- Lifts a PTFE poppet 2.5 mm on pilot air; a spring returns it. 400 a year, 200,000 strokes each.
- Datum: floor of an aluminium cylinder, valve shut, z up, millimetres.
- Cylinder: 30 bore above the floor; 10 rod guide from z −9.5 to −1. Both need sliding O-rings. The seat may wear by 1.
- Poppet: M5 thread 10.2 deep, below a 3.5 thick disc whose top is at z −17.85. Acid can reach this end if the diaphragm leaks.
- Spring: 19.4 inside, 25 outside, 31 long, 170 N shut and 192 N open.
- Cap: roof at z 40 stops the lift; 8.2 hole with a stem seal at z 42.4; top face at z 46.
- An M4 × 10 screw on top shows the stroke. The piston must be held while it is tightened.
- Air 4.1 to 5.5 bar; the piston may reach 70 °C.

A leak past the diaphragm would wet the rod's end, so the piston is PVDF, turned from rod in one piece with its M5 stud. PVDF resists the acid and holds a thread better than PTFE.

- Air at 4.1 bar gives 0.41 × 628 = 258 N against the 192 N spring. The rest has to cover seal drag and the diaphragm.
- The head is 29.6 mm across. Heated by 50 K it grows about 29.6 × 50 × 0.00013 = 0.19 mm, so 0.4 mm of play keeps it free.
- It rests 1 mm above the floor, so the poppet still closes as the seat wears.
- The rod seal sits at z −6 and rises to −3.5, inside the guide throughout. At its 7 mm groove root the spring gives 170 / 38.5 = 4.4 MPa.
- An 18 mm tail guides the spring and ends 2.5 mm below the cap's roof, which sets the lift.
- The 8 mm stem stands 1.8 mm out of the cap, with flats 7 mm across for a spanner.

CAD program (CadQuery, mm):

```python
"""Purge piston, valve shut; z = 0 lies 20 mm below the cylinder's floor."""

from math import cos, radians, sin, tan
import cadquery as cq

PITCH = {4: 0.7, 5: 0.8, 6: 1}  # metric coarse
SCREW = 4
PLAY = 0.2
EDGE = 0.5
PURGE = dict(
    stem=8, top=67.8, screw=SCREW, screw_l=10,
    chamber=25, lift=2.5, neck=8.5,
    rod=10, rod_seal=14, bore=30, piston=21, tail=18, stop=60)
STUD = 5
STUD_L = 9
MEMBRANE = 0.5
WEB_ANGLE, ROOT_R = 25, 0.8  # of the poppet's diaphragm, which leaves the poppet's neck at this slope; they set the height of the disc
DISC_T = 3.5
PISTON_H = 8
STUD_RELIEF = 1.5
PISTON_PLAY = 0.4  # across the lands: warm PVDF outgrows its aluminium bore
PISTON_SEAL = dict(depth=1.75, width=2.7)  # all sliding seals run in PFPE grease
ROD_SEAL = dict(depth=1.5, width=2.4)
STEM_FLATS = 7
STEM_FLATS_H = 2.5


def turned(profile):
    """A solid of revolution about z from (diameter, z) corners."""
    points = [(d / 2, z) for d, z in profile]
    return cq.Workplane("XZ").polyline(points).close().revolve(360, (0, 0, 0), (0, 1, 0))


def drill_point(d):
    return d / 2 / tan(radians(59))


def core_depth(d, depth):
    return depth + 3 * PITCH[d]


def tapped(d, depth):
    core, bottom = d - PITCH[d], -core_depth(d, depth)
    return turned([(0, 0), (d, 0), (d, -depth), (core, -depth), (core, bottom), (0, bottom - drill_point(core))])


def stub(outline):
    return turned([(0, outline[0][1]), *outline, (0, outline[-1][1])])


def seal_groove(d, z, seal, play=PLAY):
    root, half = d - 2 * seal["depth"], seal["width"] / 2
    return [(d - play, z - half), (root, z - half), (root, z + half), (d - play, z + half)]


def hub(v):
    """Where the disc bears on the poppet."""
    slope = radians(WEB_ANGLE)
    radius = ((v["chamber"] - v["neck"]) / 2 - ROOT_R) / sin(slope) + ROOT_R
    return MEMBRANE * cos(slope) - (radius + ROOT_R) * (1 - cos(slope))


def stud_tip(v):
    return hub(v) - STUD_L


def piston_outline(v):
    """Stud, rod, piston, the tail that guides the spring and stops the lift, and the stem."""
    z, rod, d = hub(v) + DISC_T, v["rod"] - PLAY, v["bore"] - PISTON_PLAY
    top, lead = v["piston"] + PISTON_H, 0.7 * PITCH[STUD]
    root, shoulder = STUD - 2 * lead, v["stop"] - v["lift"]
    return [(root, stud_tip(v)), (STUD, stud_tip(v) + lead), (STUD, z - STUD_RELIEF), (root, z - STUD_RELIEF), (root, z),
            (rod - 2 * EDGE, z), (rod, z + EDGE), *seal_groove(v["rod"], v["rod_seal"], ROD_SEAL),
            (rod, v["piston"]), (d - 2 * EDGE, v["piston"]), (d, v["piston"] + EDGE),
            *seal_groove(v["bore"], v["piston"] + PISTON_H / 2, PISTON_SEAL, PISTON_PLAY), (d, top),
            (v["tail"], top), (v["tail"], shoulder),
            (v["stem"], shoulder), (v["stem"], v["top"] - EDGE), (v["stem"] - EDGE, v["top"])]


def stem_thread(v):
    return v["screw_l"] + 2 * PITCH[v["screw"]]


def piston(v):
    """The screw in its stem takes a driver while the poppet is screwed on."""
    return stub(piston_outline(v)).cut(tapped(v["screw"], stem_thread(v)).translate((0, 0, v["top"])))


flats = (  # a spanner holds it against the indicator screw
    cq.Workplane("XY", origin=(0, 0, PURGE["top"]))
    .pushPoints([(0, -STEM_FLATS), (0, STEM_FLATS)])
    .rect(PURGE["stem"], STEM_FLATS)
    .extrude(-STEM_FLATS_H)
)

result = piston(PURGE).cut(flats)
```
